Something has to hold the inner ring of a small crossed roller bearing against the hub above it, from underneath. We need 600 a year.

Measure from the ring's lower face, z = 0, up. The bore is 20 mm. The inner ring's face runs out to 27.2 mm diameter; the outer ring, which stands still, begins at 28.2 mm. The hub fills the bore from the top down to z = 2.3 and has an M4 thread in its centre. Below the ring there are only 2 mm to a fixed steel face, and nothing may touch it as the hub turns a few degrees.

The ring carries 69 N downward in normal use, and up to 290 N sideways. The room is clean and dry.

With 2 mm below the ring, a screw head can't stand proud. I make a flanged washer with a countersunk M4 hole. The flange is 1.5 mm thick, which leaves 0.5 mm over the fixed face.

A countersink for M4 is about 2.2 mm deep, more than the flange has. So a boss 2 mm high rises into the bore and gives the head its depth. It ends 0.3 mm short of the hub, so the screw's pull goes through the ring. At 19.9 mm it centres the washer loosely and doesn't disturb the hub's fit. The flange is 25 mm across: a wide seat on the inner ring, well short of the outer one.

It is turned from 303 stainless, with boss, seating face and hole in one chucking so that the face is square to the screw.

CAD program (OpenSCAD, mm):

```openscad
// Inner ring clamp. The face that bears on the ring lies on z = 0.

$fn = 96;

CLEAR = 4.5;         // M4
COUNTERSINK = 8.96;  // M4
DOWEL_LEAD = 0.3;
RING_BORE = 20;
INNER_SHOULDER_D = 25;
WASHER_THICK = 1.5;
boss_d = RING_BORE - 0.1;
boss = 2;

module washer() {
    lead = (COUNTERSINK - CLEAR) / 2;
    rotate_extrude()
        polygon([
            // countersunk hole, open at the bottom
            [CLEAR / 2, boss],
            [CLEAR / 2, -WASHER_THICK + lead],
            [COUNTERSINK / 2, -WASHER_THICK],
            // shoulder
            [INNER_SHOULDER_D / 2, -WASHER_THICK],
            [INNER_SHOULDER_D / 2, 0],
            // boss with its lead-in chamfer
            [boss_d / 2, 0],
            [boss_d / 2, boss - DOWEL_LEAD],
            [boss_d / 2 - DOWEL_LEAD, boss]
        ]);
}

washer();
```
